- Holds the output bearing, fixed gear and motor of a robot's hip drive. Distances run backward from its mounting face; angles are about the drive's axis.
- Link plate at the front: centring bore 82.5 mm, eight M4 screws on 98 mm, the first at 22.5°.
- Output bearing: 86 mm outside, 8 mm wide, front at 1.5 mm. A nut M88 × 1 fills 9.5 to 15 mm.
- Steel ring gear: 90 mm outside, from 15.5 to 22.5 mm, with two radial 5 mm holes at 0° and 180°.
- Grease wall, 95 mm, at 23 mm; behind it the stator, also 95 mm.
- End shield at 43.5 mm: 95 mm spigot, 108 mm rim, four M3 screws on 101.5 mm from 45°, a 2.5 mm pin at 180°.
- A cover with a 108.2 mm bore slides over the outside.
- Peak torque 160 N m; the housing warms up in use.
- 400 a year.

Gear, bearing and motor must share one axis, so I turn the housing from 7075-T6 and bore every seat in one chucking. From the front lip the bores only grow toward the rear: 79.5, 86, 88, 90 and 95 mm. All are cut from behind, and bearing, ring gear and motor go in the same way.

The bearing seat is 7.85 mm deep, which leaves the 8 mm ring 0.15 mm proud for the nut to clamp.

The ring gear is shrunk in with 0.07 mm. Aluminium grows more than steel: 60 K of warming takes 11 × 10⁻⁶ × 90 × 60 = 0.06 mm of that away. Two pressed radial pins therefore hold the gear when the drive is hot.

At 4 kN each, the eight M4 screws grip 8 × 4,000 × 0.12 × 0.049 = 188 N m. The outside is 108 mm, so the wall round the stator is 6.5 mm and leaves 1.75 mm on each side of the rear M3 holes. The housing is anodised.

CAD program (FreeCAD, mm):

```python
"""Pelvis housing. The mounting face is at z = -8, and the rear points to -Z; z = 0 is the drive's output face."""

import math
import FreeCAD as App
import Part
from FreeCAD import Vector

X, Z = Vector(1, 0, 0), Vector(0, 0, 1)
PRESS = 0.02
SNUG = 0.02
SLIP = 0.05
LEAD_IN = 0.4

# Stack: depths below the output face, and the key pins
face, bearing, gear, motor, shield = 8, 9.5, 17.5, 30.5, 50
key, key_length = 5, 12

# Drive: diameters, and the mounting screws
d, bore, race, ring, stator = 108, 70, 86, 90, 95
mount, mount_m, mount_n = 98, 4, 8

SPIGOT = 1.5
BAFFLE_GAP = 0.5
CLOCK_PIN = 2.5
NIP = 0.15
NUT_T = 5.5
RING_GEAR_W = 7


def polar(radius, degrees):
    return radius * math.cos(math.radians(degrees)), radius * math.sin(math.radians(degrees))


def circle_of(d, count):
    """Points evenly spaced on a circle; they straddle the X axis."""
    return [polar(d / 2, 180 / count + 360 * k / count) for k in range(count)]


def holes(points, d, start, end):
    """Cylinders along Z, from start up to end."""
    return [Part.makeCylinder(d / 2, end - start, Vector(x, y, start), Z) for x, y in points]


def turned(*corners):
    """Revolves corners (diameter, z) or (diameter, z, chamfer) about the Z axis."""
    points, profile = [Vector(c[0] / 2, 0, c[1]) for c in corners], []
    for k, (corner, p) in enumerate(zip(corners, points)):
        sides = (points[k - 1], points[(k + 1) % len(points)])
        profile += [p + (q - p).normalize() * corner[2] for q in sides] if len(corner) > 2 else [p]
    return Part.Face(Part.makePolygon(profile + profile[:1])).revolve(Vector(0, 0, 0), Z, 360)


# Where the two rings of the output bearing part.
parting = (bore + race) / 2
pilot = parting + 4.5
cap_screws = circle_of((d + stator) / 2, 4)
# It clocks the end shield, with the encoders' board, and the cap.
clock_pin = [(-(d + stator) / 4, 0)]
mount_screws = circle_of(mount, mount_n)
thread = race + 2
ring_front = -gear - NUT_T - 0.5
baffle_face = -motor - BAFFLE_GAP
housing_end = -shield - SPIGOT

lip, nose, seat = parting + 1.5, pilot - SLIP, race + SNUG
piece = turned(
    (lip, 2 - face), (nose, 2 - face, LEAD_IN), (nose, -face), (d, -face, LEAD_IN),
    (d, housing_end, LEAD_IN), (stator, housing_end, 0.3), (stator, baffle_face),
    (ring, baffle_face, 0.3), (ring, ring_front),
    (thread, ring_front), (thread, NIP - gear), (seat, NIP - gear, 0.25), (seat, -bearing), (lip, -bearing))

cuts = holes(cap_screws, 3, housing_end, housing_end + 9)
cuts += holes(clock_pin, CLOCK_PIN - PRESS / 2, housing_end, housing_end + 6)

# Two radial pins hold a planetary set's ring gear when the housing is warm.
for side in (-1, 1):
    start = Vector(side * (ring / 2 - key_length / 4), 0, ring_front - RING_GEAR_W / 2)
    cuts.append(Part.makeCylinder((key - PRESS) / 2, 20, start, X * side))

cuts += holes(mount_screws, mount_m, -face - 11, -face)

result = piece.cut(cuts)
Part.show(result)
```
